- The arm between a drone's hinge socket and its motor seat; 320 a year.
- Datum: the floor of the socket's bore, with x outward.
- Socket: clamp bore 25.1 mm, from x = 0 to 40. Two M3 screws enter from left and right at x = 16 and must hold the tube in place.
- Motor seat: clamp bore 25.1 mm, from x = 375 to a floor at 415. One M3 screw enters from above at x = 409.
- The screws alone set the tube's position; its ends must touch neither floor.
- Load: 50 N upward at x = 465, with no more than 5 mm of bending there.
- Two 3.6 mm leads and a 1.6 mm lead lie inside in waves and need a 20 mm bore.
- Outdoors, -5 to +40 °C.

Both clamps ask for a 25 mm tube, so the wall and the metal are what I can choose. In 7075 with a 1 mm wall the second moment is 5,440 mm⁴. Over the 425 mm from the socket's mouth, 50 N bends it by 50 x 425³ / (3 x 71,700 x 5,440) = 3.3 mm. Half the wall would give 6.2 mm and miss the limit. Stress is only 49 MPa, so stiffness decides. The bore is 23 mm, which leaves the leads their room.

The tube is sawn to 413 mm, 1 mm short of each floor, so the saw cut needs no close tolerance. The 3.1 mm holes for the screws are drilled in a jig, because they set the motor square to the hinge. The inner pair goes through the sides, where vertical bending puts least stress. The single hole on top is near the outer end, where the moment is small.

The model, in CadQuery:

```python
"""Arm tube. Its inner end is x = 0, 1 mm outward of the socket bore's floor, and z is up.

SOCKET_END, SOCKET_PIN_X and MOTOR_X are measured from the hinge pin, 7 mm inward of that floor; SLEEVE_X and SEAT_PIN_X from the motor's axis.
"""

import cadquery as cq

TUBE_D = 25
TUBE_WALL = 1
GRIP = 40
SOCKET_END = 47
SOCKET_PIN_X = 23
MOTOR_X = 472
SLEEVE_X = -90
SEAT_PIN_X = -56
SOCKET_FLOOR, END_RELIEF = SOCKET_END - GRIP, 1  # the pin screws place the tube, whose sawn ends stay off both floors
TUBE_FROM = SOCKET_FLOOR + END_RELIEF
TUBE_L = MOTOR_X + SLEEVE_X + GRIP - END_RELIEF - TUBE_FROM

socket_pin_hole = (
    cq.Workplane("XZ", origin=(SOCKET_PIN_X - TUBE_FROM, TUBE_D / 2, 0))
    .circle(3.1 / 2)
    .extrude(TUBE_D)
)
seat_pin_hole = (
    cq.Workplane("XY", origin=(MOTOR_X + SEAT_PIN_X - TUBE_FROM, 0, TUBE_D / 2))
    .circle(3.1 / 2)
    .extrude(-3)
)

result = (
    cq.Workplane("YZ")
    .circle(TUBE_D / 2)
    .circle(TUBE_D / 2 - TUBE_WALL)
    .extrude(TUBE_L)
    .cut(socket_pin_hole)
    .cut(seat_pin_hole)
)
```
